- Job: carry a servo motor's torque to the large gear that turns a robot on its base.
- Datum: the motor's flange face. The shaft is 35 mm across and 70 long, with a shoulder at 0, a 10 × 8 × 50 key and an M10 thread in its end. A washer of 45 mm goes under that screw.
- The gear has 72 teeth, module 3, 20 degrees, and lies 144 mm from the motor's axis. Its teeth span 50 to 74 from the datum.
- The motor goes in with the pinion on it, through a 102 mm opening.
- Load: 56 N m at most, reversing, at up to 3,060 rpm, in grease.
- Needed: 3,000 a year.

A centre distance of 144 mm with 72 teeth of module 3 leaves 24 teeth, 78 mm over the tips, which passes the 102 mm opening. The peak tooth force is 56 / 0.036 = 1,560 N. Over 24 mm of shared face that bends a tooth by about 1,560 / (24 × 3 × 0.34) = 64 MPa, which is light for case-hardened 16MnCr5. The hard case is there for wear under constant reversing.

The teeth run from 48 to 74, so they cover the gear with 2 mm to spare on the motor's side. A 56 mm hub fills the distance to the shaft's shoulder. It lies below the 64.5 mm root circle, so the hob runs out over it, and it still leaves 7 mm over the keyway.

At 74 mm the pinion is 4 mm longer than the shaft. The end screw therefore clamps the pinion against the shoulder, not the washer against the shaft. The bore is ground after hardening. The flanks are not, so each tooth is cut 0.05 mm thinner to allow for distortion.

The model, in CadQuery:

```python
"""J1 pinion."""

import math
import cadquery as cq


def polar(radius, angle):
    return radius * math.cos(math.radians(angle)), radius * math.sin(math.radians(angle))


KEY_WIDTH, KEY_HUB = 10, 3.3  # DIN 6885 A: width, depth in the hub
SCATTER = 0.05  # what a tooth is cut thinner by, for its distortion in the quench
PRESSURE_ANGLE = 20
BACKLASH = 0.02  # in modules, off each gear
MODULE, COUNT, START, END = 3, 24, 48, 74
TIP = MODULE * (COUNT + 2)
HUB, BORE = 56, 35
EDGE = 0.5


def half_gap(r):
    """Half the angle, in degrees, of the gap between two involute teeth at radius r."""
    pressure = math.radians(PRESSURE_ANGLE)
    backlash = BACKLASH * MODULE + SCATTER
    here = math.acos(min(1, MODULE * COUNT / 2 * math.cos(pressure) / r))
    return math.degrees((math.pi / 2 + backlash / MODULE) / COUNT - math.tan(pressure) + pressure + math.tan(here) - here)


def spur_gaps():
    root = MODULE * (COUNT / 2 - 1.25)
    foot, top = root + 0.42 * MODULE, TIP / 2 + 0.2 * MODULE
    flank = [polar(r, half_gap(r)) for r in (foot + (top - foot) * k / 4 for k in range(5))]
    knee, toe = (
        polar(root + up * MODULE, half_gap(foot) - math.degrees(across * MODULE / root))
        for up, across in ((0.12, 0.14), (0, 0.4))
    )
    other_flank = [(u, -v) for u, v in reversed(flank)]
    gap = (
        cq.Workplane("XY", origin=(0, 0, START))
        .moveTo(*toe)
        .threePointArc(knee, flank[0])
        .spline(flank[1:], includeCurrent=True)
        .lineTo(*other_flank[0])
        .spline(other_flank[1:], includeCurrent=True)
        .threePointArc((knee[0], -knee[1]), (toe[0], -toe[1]))
        .close()
        .extrude(END - START)
        .val()
    )
    return (
        cq.Workplane("XY")
        .polarArray(0, 180 / COUNT, 360, COUNT)
        .eachpoint(lambda loc: gap.moved(loc))
    )


# The turned blank, with a chamfer on each edge that stands out
blank = (
    cq.Workplane("XZ")
    .polyline([
        (HUB / 2 - EDGE, 0),
        (HUB / 2, EDGE),
        (HUB / 2, START),
        (TIP / 2 - EDGE, START),
        (TIP / 2, START + EDGE),
        (TIP / 2, END - EDGE),
        (TIP / 2 - EDGE, END),
        (BORE / 2 + EDGE, END),
        (BORE / 2, END - EDGE),
        (BORE / 2, EDGE),
        (BORE / 2 + EDGE, 0),
    ])
    .close()
    .revolve(360, (0, 0, 0), (0, 1, 0))
)

# The keyway, on the +x side of the bore
reach = BORE / 2 + KEY_HUB
keyway = cq.Workplane("XY").box(reach, KEY_WIDTH, END, centered=(False, True, False))

result = blank.cut(keyway).cut(spur_gaps())
```
